A stepper with reducer and pinion drives a carriage along a rack. It must press itself into the rack by spring, and pull back 5 mm for service. Design the plate that it stands on, under the carriage's shelf.

Datum: the pinion's axis, with x pointing away from the rack. The plate hangs on two headed pins at (-68, 0) and (-178, 0), with 18 mm journals 10.2 long. The reducer has a 60 mm pilot, 3 long, and is screwed down from above with M6 on a 69.6 mm square. A spring post with a 20 by 30 foot stands at (-130, 33) and is held from below by two M6 screws, 16 apart across x.

The spring gives 465 N; the teeth push back with up to 364 N. The shelf is 126 wide. A beam lies 18 below the shelf, and everything must stay 3 clear of it. 24 machines a year.

A plate that swings would need room beside the drive, and the shelf is only 126 wide. This one runs straight toward the rack on its two pins, so 100 of width is enough, with a length of 248.

The pins run in slots 18 wide and 26 long. They allow the 5 of travel and 1.5 to spare at each end. The pins stand 110 apart, which keeps the plate from twisting under the post's off-centre spring.

S235 plate is cut by laser and faced on both sides to 10, which leaves 0.2 of play on the journals. Slots and pilot bore are cut in the same holding, so the pinion moves square to the rack. The bore has a small lead-in, and the reducer's M6 threads go through the full 10.

The post's screw heads are sunk by 2. They then pass the beam with 3.8 to spare; unsunk, they would have 1.8. The plate is blackened and greased.

The part in FreeCAD (millimetres):

```python
"""Slide plate."""

import FreeCAD as App
import Part
from FreeCAD import Vector

SWING_T = 10
SLOT_SPARE = 1.5
PIN_JOURNAL = 18
POST_SCREWS = 16
SLIDE_PLATE, SLIDE_PLATE_X, SLIDE_PINS, SLIDE_TRAVEL = (248, 100), -79, [(-68, 0), (-178, 0)], 5
SLIDE_POST = (-130, 33)
POST_SUNK = 2  # keeps the heads of the post's screws clear of the beam
REDUCER_PILOT = 60
LEAD_IN = 0.5  # chamfer at both ends of the pilot bore
MOTOR_HOLES = 69.6
CLEAR = {3: 3.4, 4: 4.5, 5: 5.5, 6: 6.6, 8: 9, 10: 11, 12: 13.5}
COUNTERBORE = {4: 8, 5: 10, 6: 11}
SIDES = (1, -1)
MIDDLE = [(0, 0)]


def grid(dx, dy, about=(0, 0)):
    """The corners of a rectangle; two points if one side is 0."""
    return sorted({(about[0] + i * dx / 2, about[1] + j * dy / 2) for i in SIDES for j in SIDES})


def slab(w, l, h, spot, r):
    box = Part.makeBox(w, l, h, Vector(spot[0] - w / 2, spot[1] - l / 2, 0))
    uprights = [e for e in box.Edges if e.BoundBox.ZLength > h / 2]
    return box.makeFillet(r, uprights)


def holes(part, d, depth, spots=MIDDLE):
    """Holes from the XY plane, upwards."""
    return part.cut([Part.makeCylinder(d / 2, depth, Vector(x, y, 0)) for x, y in spots])


def counterbores(part, d, depth, sunk, spots):
    part = holes(part, CLEAR[d], depth, spots)
    return holes(part, COUNTERBORE[d], sunk, spots)


def slot(centres, width, h, spot):
    x, y = spot
    c, r = centres / 2, width / 2
    a, b = Vector(x - c, y - r, 0), Vector(x + c, y - r, 0)
    d, e = Vector(x + c, y + r, 0), Vector(x - c, y + r, 0)
    outline = Part.Wire([
        Part.LineSegment(a, b).toShape(),
        Part.Arc(b, Vector(x + c + r, y, 0), d).toShape(),
        Part.LineSegment(d, e).toShape(),
        Part.Arc(e, Vector(x - c - r, y, 0), a).toShape(),
    ])
    return Part.Face(outline).extrude(Vector(0, 0, h))


p = slab(*SLIDE_PLATE, SWING_T, (SLIDE_PLATE_X, 0), r=10)
p = holes(p, REDUCER_PILOT, SWING_T)
rims = [e for e in p.Edges
        if isinstance(e.Curve, Part.Circle) and abs(e.Curve.Radius - REDUCER_PILOT / 2) < 1e-6]
p = p.makeChamfer(LEAD_IN, rims)
p = holes(p, 6, SWING_T, grid(MOTOR_HOLES, MOTOR_HOLES))
p = counterbores(p, 6, SWING_T, POST_SUNK, grid(0, POST_SCREWS, SLIDE_POST))
p = p.cut([slot(SLIDE_TRAVEL + 2 * SLOT_SPARE, PIN_JOURNAL, SWING_T, (x - SLIDE_TRAVEL / 2, y))
           for x, y in SLIDE_PINS])

result = p
Part.show(result)
```
